This is the body of an RJ45 keystone jack. Sizes are in mm, y rearward from the face, z up from its lower edge.

- Panel: opening 14.7 x 16.4. Catch edges at z 16.05 and -3.25, 1.5 to 2 thick, front sides at y 7.9. Finger release, 30 N at most.
- Plug: 11.68 x 6.6, port floor at z 5.5. Its latch needs a notch 6.3 wide to z 14 and 4.06 to z 15, and catches at y 2.4; pull 50 N.
- Circuit board, from behind: 1.2 thick, underside z 1.4; 11.8 wide from y 1.3, 14.3 wide from y 12.4 to 30.4. Tails below it reach z 1.0, a lip behind it z 0.95.
- Contact holder on the board: 9.1 wide, y 1.4 to 11.7, top z 5.2, behind y 8.6 z 8.9; side soles 11.8 wide, 0.9 thick.
- Terminal block, from above: 13.3 wide, y 12.4 to 31.8, ledges at z 7. Barbs 2.4 long, 1.8 high, 0.7 proud, at y 21.5 and 27.5, tops z 5.6.
- Tool: 100 N down at x ±5.15, y 17 to 28.5, on a bench or while the jack hangs in the panel.
- V-0; 2,000,000 a year.

One moulding in ABS V0 does all of this except carry the tool safely in the panel; that takes PC+ABS V0. A core from the rear forms the board's grooves, the holder's bay and the room behind the plug's catch, so these all open rearward. Two side slides form the windows for the barbs.

A fixed ramp, 1.5 mm high, hooks in front of the upper panel edge. Below, a cantilever 1.8 mm thick carries a 0.9 mm tooth. It is 18.6 mm long from tooth to root, so the 1.25 mm bend past the edge strains it by only 1.5 x 1.8 x 1.25 / 18.6² = 1%. The flange at y 10 leaves 2.1 mm for the panel.

The plug's latch pulls on two shoulders of 1.12 x 1.0 mm, less a rounded corner: 50 / 2.2 = 23 MPa. Two feet run from y 16.3 to 30.5, beyond the tool's first and last positions. In the panel the tray hangs from its front end instead. With the tool at the last position, the wall beside it takes 84 N at 15 mm from the weakest section, where that half of the tray has a section modulus of 22 mm³: 84 x 15 / 22 = 57 MPa, against a bending strength of about 60 for ABS V0. That leaves almost nothing to spare for the notch effect of the fillet there or for a hard stroke, so ABS V0 is too weak for wiring in the panel. The housing must be moulded in PC+ABS V0 instead: its bending strength of about 90 gives a reserve of 90 / 57 = 1.6, and it shrinks about as much, so the mould can stay as drawn. The barb windows end 0.25 mm above the barbs, so the block still catches on a thick board.

CAD program (FreeCAD, mm):

```python
"""Housing."""

import FreeCAD as App
import Part
from FreeCAD import Vector
from math import cos, radians, sin, tan

DRAFT = 0.6
SLOPE = tan(radians(DRAFT))
PLAY = 0.1
NOSE_W, NOSE_H, NOSE_R, FACE_R = 14.5, 16, 0.3, 0.15
SEAT_W, SEAT_H = NOSE_W + 0.1, NOSE_H + 0.1  # the nose where it sits in the panel
TOP, BOTTOM = (NOSE_H + SEAT_H) / 2, (NOSE_H - SEAT_H) / 2
SEAT_Y, FLANGE_Y, TRAY_Y, LENGTH = 7.9, 10, 12.3, 32
WIDTH, EDGE_R = 16.8, 0.5
RAMP_W, RAMP_L, RAMP_H, RAMP_LAND, RAMP_BEVEL = 10, 1.8, 1.5, 0.7, 0.9
RECESSES, RECESS_DEPTH = [(0, 2.7, 12, 3.5), (5, 14.05, 2.4, 2.4)], 0.2  # x, z, width, height
PORT_W, PORT_H, PORT_Z, PORT_DEPTH = 11.9, 6.8, 5.5, 8.45
KEY_W, KEY_Z, NOTCH_W, ROOF_Z, MOUTH_Z = 6.3, 14, 4.06, 15, 15.7
CATCH_Y = 2.4
WALL, KEY_FLOOR, FLOOR_Z = 1.2, 9.6, 0.95
BAY_W, POCKET_W, POCKET_Z, TAILS_W = 9.3, 12.4, 15.15, 12.6
CORE_X, CORE_W, CORE_H = 5.15, 1.7, 1.6
TRAY_TOP, TRAY_BOTTOM, TRAY_CHAMFER = 7, -0.8, 2
TRAY_W, TRAY_R, WELL_W, KEEL_Z = 13.5, 1.2, 12.8, -1.8  # for a punch-down of 100 N while it hangs in the panel
FOOT_FRONT, FOOT_REAR, FOOT_RUN = 16.3, 31.4, 0.9
LATCH_W, LATCH_T, LATCH_Z, LATCH_TIP = 10.4, 1.8, -3.6, 4.6  # the panel presses it in by 0.35
TOOTH_H, TOOTH_LAND, TOOTH_R = 0.9, 0.6, 0.2
LATCH_ROOT = 26.5
TIP_T = 0.4
STOP_Z = -0.6
FOOT_Z = LATCH_Z + (LATCH_ROOT - SEAT_Y) * SLOPE  # level with the latch's root
LIFT = TOOTH_H - LATCH_Z  # how far the tooth reaches below z = 0
BOARD_Z = 1.4
BOARD_T = 1.2
BOARD_W = 14.3
TONGUE_W = 11.8
BOARD_TOP = BOARD_Z + BOARD_T
SOLE_T = 0.9
BARB_Y = (21.5, 27.5)
BARB_L = 2.4
BARB_Z = 5.6
BARB_H = 1.8
BARB_PLAY = 0.25  # room over the barbs, so that they still catch when the block stands on a thick board


def edges_at(shape, points):
    """The edges whose middles are at the (x, y, z) points."""
    return [
        edge for edge in shape.Edges
        if any(edge.CenterOfMass.distanceToPoint(Vector(*point)) < 1e-4 for point in points)
    ]


def profile(points, width):
    """A side profile of (y, z) points, extruded to the width about the middle."""
    corners = [Vector(-width / 2, y, z) for y, z in points]
    return Part.Face(Part.makePolygon(corners + corners[:1])).extrude(Vector(width, 0, 0))


def drafted(width, low, high, start, end, slope=SLOPE):
    """A block from y = start to y = end, whose four sides spread by the slope on the way."""
    sections = []
    for y, spread in ((start, 0), (end, abs(end - start) * slope)):
        x, bottom, top = width / 2 + spread, low - spread, high + spread
        corners = [Vector(-x, y, bottom), Vector(x, y, bottom), Vector(x, y, top), Vector(-x, y, top)]
        sections.append(Part.makePolygon(corners + corners[:1]))
    return Part.makeLoft(sections, True)


def fan(width, y, z, height):
    """A level block from y to the rear end, which widens by the draft toward the rear."""
    front, rear = width / 2, width / 2 + (LENGTH - y) * SLOPE
    corners = [Vector(-front, y, z), Vector(front, y, z), Vector(rear, LENGTH, z), Vector(-rear, LENGTH, z)]
    return Part.Face(Part.makePolygon(corners + corners[:1])).extrude(Vector(0, 0, height))


def quarter(x, y, z, radius, start):
    """A quarter circle about (x, z) in the plane at y, from the start angle on."""
    angles = [radians(start + turn) for turn in (0, 45, 90)]
    return Part.Arc(*[Vector(x + radius * cos(a), y, z + radius * sin(a)) for a in angles]).toShape()


def rounded(width, height, radius, y):
    """The nose's outline at y, a rectangle with round corners."""
    x, low, high = width / 2 - radius, (NOSE_H - height) / 2 + radius, (NOSE_H + height) / 2 - radius
    arcs = [
        quarter(x, y, high, radius, 0),
        quarter(-x, y, high, radius, 90),
        quarter(-x, y, low, radius, 180),
        quarter(x, y, low, radius, 270),
    ]
    edges = []
    for arc, following in zip(arcs, arcs[1:] + arcs[:1]):
        edges += [arc, Part.makeLine(arc.Vertexes[-1].Point, following.Vertexes[0].Point)]
    return Part.Wire(edges)


def panel_latch():
    """The cantilever under the housing; its tooth's lead-in runs up to the tip, and it rises by the draft toward its root."""
    heel, over, tooth = LATCH_ROOT + LATCH_T, LATCH_Z + LATCH_T, LATCH_Z - TOOTH_H
    points = [
        (LATCH_TIP, over - (SEAT_Y - LATCH_TIP) * SLOPE), (LATCH_TIP, over - TIP_T), (SEAT_Y - TOOTH_LAND, tooth),
        (SEAT_Y, tooth), (SEAT_Y, LATCH_Z), (LATCH_ROOT, FOOT_Z), (heel, FOOT_Z), (heel, 0), (LATCH_ROOT, 0),
        (LATCH_ROOT, FOOT_Z + LATCH_T),
    ]
    latch = profile(points, WIDTH)
    latch = latch.makeFillet(TOOTH_R, edges_at(latch, [(0, y, z) for y, z in points[:4]]))
    latch = latch.makeFillet(EDGE_R, edges_at(latch, [(0, LATCH_ROOT, FOOT_Z + LATCH_T)]))
    return latch.common(fan(LATCH_W, 0, 0, -2 * LIFT))


def feet():
    """What the jack stands on while it is wired; the wells leave two feet with keels, and a cross wall for the latch's root."""
    points = [
        (FLANGE_Y, BOTTOM), (TRAY_Y + TRAY_R, KEEL_Z), (FOOT_FRONT, KEEL_Z), (FOOT_FRONT, FOOT_Z),
        (FOOT_REAR - FOOT_RUN, FOOT_Z), (FOOT_REAR, TRAY_BOTTOM),
    ]
    block = profile(points, SEAT_W)
    corners = [(x, FOOT_FRONT, (KEEL_Z + FOOT_Z) / 2) for x in (-SEAT_W / 2, SEAT_W / 2)]
    return block.makeFillet(EDGE_R, edges_at(block, corners))


def panel_ramp():
    """The fixed catch on top of the nose."""
    crest = TOP + RAMP_H
    front = Part.makeBox(RAMP_W, RAMP_L, crest - NOSE_H, Vector(-RAMP_W / 2, SEAT_Y - RAMP_L, NOSE_H))
    sides = [(x, SEAT_Y - RAMP_L / 2, crest) for x in (-RAMP_W / 2, RAMP_W / 2)]
    front = front.makeChamfer(RAMP_BEVEL, edges_at(front, sides))
    points = [(SEAT_Y - RAMP_L, NOSE_H), (SEAT_Y, NOSE_H), (SEAT_Y, crest), (SEAT_Y - RAMP_LAND, crest)]
    ramp = profile(points, RAMP_W)
    return ramp.makeFillet(TOOTH_R, edges_at(ramp, [(0, y, z) for y, z in points[2:]])).common(front)


# Stop flange and tray
outline = Part.makeBox(WIDTH, LENGTH, SEAT_H + LIFT, Vector(-WIDTH / 2, 0, TOP - SEAT_H - LIFT))
outline = outline.makeFillet(EDGE_R, edges_at(outline, [(x, LENGTH / 2, TOP) for x in (-WIDTH / 2, WIDTH / 2)]))
housing = profile(
    [
        (FLANGE_Y, BOTTOM), (FLANGE_Y + TRAY_CHAMFER, TRAY_BOTTOM), (LENGTH, TRAY_BOTTOM), (LENGTH, TRAY_TOP),
        (TRAY_Y, TRAY_TOP), (TRAY_Y, TOP - (TRAY_Y - FLANGE_Y) * SLOPE), (FLANGE_Y, TOP),
    ],
    WIDTH,
)
housing = housing.makeFillet(TRAY_R, edges_at(housing, [(0, TRAY_Y, TRAY_TOP)]))
flange_edges = edges_at(housing, [(x, FLANGE_Y, (BOTTOM + TOP) / 2) for x in (-WIDTH / 2, WIDTH / 2)])
housing = housing.makeFillet(EDGE_R, flange_edges).common(outline).fuse(feet())

# Wells before and behind the latch's root
housing = (
    housing.cut(drafted(WELL_W, BOTTOM - LIFT, BOTTOM, FLANGE_Y, LATCH_ROOT, -SLOPE))
    .cut(drafted(WELL_W, TRAY_BOTTOM - LIFT, TRAY_BOTTOM, LATCH_ROOT + LATCH_T, LENGTH + LATCH_T))
    .fuse(panel_latch())
)

# Rib that stops the latch under a hard press
housing = housing.fuse(drafted(LATCH_T, STOP_Z, -STOP_Z, LATCH_ROOT, TRAY_Y, -SLOPE))

# Nose
shrink = SEAT_Y * SLOPE
seat = rounded(SEAT_W, SEAT_H, NOSE_R, SEAT_Y)
face = rounded(SEAT_W - 2 * shrink, SEAT_H - 2 * shrink, NOSE_R - shrink, 0)
nose = Part.makeLoft([seat, face], True)
nose = nose.makeFillet(FACE_R, [edge for edge in nose.Edges if edge.CenterOfMass.y < 1e-4])
neck = Part.Face(seat).extrude(Vector(0, FLANGE_Y - SEAT_Y, 0))
housing = housing.fuse(nose).fuse(neck).fuse(panel_ramp())
for x, z, width, height in RECESSES:
    housing = housing.cut(Part.makeBox(width, RECESS_DEPTH, height, Vector(x - width / 2, 0, z - height / 2)))

# Port, and the stepped notch whose shoulders catch the plug's latch
port = drafted(PORT_W, PORT_Z, PORT_Z + PORT_H, PORT_DEPTH, 0)
half = Part.Wire([
    Part.makePolygon([
        Vector(0, 0, KEY_FLOOR),
        Vector(BAY_W / 2, 0, KEY_FLOOR),
        Vector(BAY_W / 2, 0, PORT_Z + PORT_H),
        Vector(KEY_W / 2 + NOSE_R, 0, PORT_Z + PORT_H),
    ]),
    quarter(KEY_W / 2 + NOSE_R, 0, PORT_Z + PORT_H + NOSE_R, NOSE_R, 180),
    Part.makePolygon([
        Vector(KEY_W / 2, 0, PORT_Z + PORT_H + NOSE_R),
        Vector(KEY_W / 2, 0, KEY_Z),
        Vector(NOTCH_W / 2 + NOSE_R, 0, KEY_Z),
    ]),
    quarter(NOTCH_W / 2 + NOSE_R, 0, KEY_Z + NOSE_R, NOSE_R, 180),
    Part.makePolygon([
        Vector(NOTCH_W / 2, 0, KEY_Z + NOSE_R),
        Vector(NOTCH_W / 2, 0, ROOF_Z),
        Vector(0, 0, ROOF_Z),
        Vector(0, 0, KEY_FLOOR),
    ]),
])
steps = Part.Face(half).extrude(Vector(0, CATCH_Y, 0))
steps = steps.fuse(steps.mirror(Vector(0, 0, 0), Vector(1, 0, 0))).removeSplitter()
mouth = profile([(0, KEY_Z), (CATCH_Y, KEY_Z), (CATCH_Y, ROOF_Z), (0, MOUTH_Z)], NOTCH_W)
housing = housing.cut(port).cut(steps).cut(mouth)

# Cored from the rear: room for the plug's latch, corner pockets and the holder's bay
core = drafted(CORE_W, ROOF_Z - CORE_H, ROOF_Z, WALL, TRAY_Y)
housing = (
    housing.cut(drafted(KEY_W, KEY_FLOOR, ROOF_Z, CATCH_Y, TRAY_Y))
    .cut(core.translated(Vector(-CORE_X, 0, 0)))
    .cut(core.translated(Vector(CORE_X, 0, 0)))
    .cut(drafted(BAY_W, FLOOR_Z, PORT_Z, WALL, TRAY_Y))
    .cut(drafted(BAY_W, FLOOR_Z, KEY_FLOOR, PORT_DEPTH, TRAY_Y))
    .cut(drafted(POCKET_W, BOARD_Z, POCKET_Z, PORT_DEPTH + WALL, TRAY_Y))
)

# Seat of the board's tongue and the holder's sole
housing = housing.cut(drafted(TONGUE_W + 2 * PLAY, BOARD_Z, BOARD_TOP + SOLE_T + PLAY, WALL, TRAY_Y))

# Inside of the tray, with grooves in which the board slides and room for the solder tails
tails_z = FLOOR_Z - (TRAY_Y - WALL) * SLOPE
housing = (
    housing.cut(fan(TRAY_W, TRAY_Y, BOARD_Z, TRAY_TOP))
    .cut(fan(BOARD_W + 2 * PLAY, TRAY_Y, BOARD_Z, BOARD_T))
    .cut(drafted(TAILS_W, tails_z, tails_z + BOARD_T, TRAY_Y, LENGTH))
    .cut(drafted(BOARD_W + 2 * PLAY, BOARD_Z + 2 * PLAY, BOARD_TOP + PLAY, TRAY_Y, LENGTH))
)

# In each side wall of the tray, two windows for the block's barbs
window_l = BARB_L + 2 * PLAY
window_h = BARB_PLAY + BARB_H + PLAY / 2
for y in BARB_Y:
    corner = Vector(-WIDTH / 2, y - PLAY / 2 - window_l / 2, BARB_Z + BARB_PLAY - window_h)
    housing = housing.cut(Part.makeBox(WIDTH, window_l, window_h, corner))

result = housing.removeSplitter()
Part.show(result)
```
